- Closes one side of a benchtop machine. Behind it are 220 V parts and a belt drive, so it may come off only with a tool.
- Datum: the frame's side plane, the frame's underside, and the rear edge of the console's side.
- The frame has M3 threads in that plane at 10.7, 235.7 and 466.7 behind the console, each at heights of 9 and 189.
- Above: the top plate's underside at 197. Its edge stands 2 outside the frame, and the cover may not pass it.
- Rear: the back panel's outer face, at 472.7.
- Load: its own weight and a passing hand.
- It is seen from the side and wiped with isopropanol. If it conducts, it needs an earth connection on its inner face: on the left 147.7 behind the console and 100 up, on the right 287.7 and 105. From 62.7 to 197.7 behind the console, a servo drive stands only 4 from the right cover.
- Left and right together: 120 a year.

A flat sheet is enough here. The frame's base backs the lower edge, pillars back both ends, and the screws are at most 231 mm apart. So it needs no folds, and one blank serves both sides when it is turned over.

The sheet is 1.5 mm DC01 steel, laser-cut to 472.3 × 196.6 and powder-coated white. The top plate overhangs the frame by 2 mm, so 1.5 leaves 0.5 for the coating and a small set-back. The weight is 472.3 × 196.6 × 1.5 × 7.85 × 10⁻⁶ ≈ 1.1 kg.

A seam of 0.4 separates it from console and top plate, and its rear edge ends flush with the back panel. The six holes are cut 3.4 wide for M3. A coating about 0.1 thick narrows them to 3.2, so the cover can shift by 0.1 to even out the seams, which the coated edges narrow by up to 0.2.

Steel conducts, so an earth stud is welded to the inner face before coating.

The model, in build123d:

```python
"""Side cover. x = 0 is the middle of the sheet's thickness; y runs to the rear from 192.7 behind the console's edge, and z up from 60 below the frame's underside."""

from build123d import *

CLEAR = {3: 3.4, 4: 4.5, 5: 5.5, 6: 6.6, 8: 9}
SHEET = 1.5
SEAM = 0.4
DECK_REAR = 280
DECK_TOP = 272
DECK_T = 15
DECK_UNDER = DECK_TOP - DECK_T
BASE_Z = 60
BASE_REAR = DECK_REAR - SHEET
PILLAR_W = 40
PILLAR_Y = (-182, BASE_REAR - PILLAR_W / 2)
PILLAR_EDGE_HOLE = 15.5
COVER_SEAM_Y, COVER_LOW_Z, COVER_HIGH_Z = -192.5, 69, 249
COVER_Y = (PILLAR_Y[0], 43, PILLAR_Y[1] + PILLAR_EDGE_HOLE)
COVER_SCREWS = [(y, z) for y in COVER_Y for z in (COVER_LOW_Z, COVER_HIGH_Z)]

front, top = COVER_SEAM_Y + SEAM / 2, DECK_UNDER - SEAM
with BuildPart() as cover:
    with BuildSketch(Plane.YZ):
        Polygon((front, BASE_Z), (DECK_REAR, BASE_Z), (DECK_REAR, top), (front, top), align=None)
        with Locations(*COVER_SCREWS):
            Circle(CLEAR[3] / 2, mode=Mode.SUBTRACT)
    extrude(amount=SHEET / 2, both=True)

result = cover.part
```
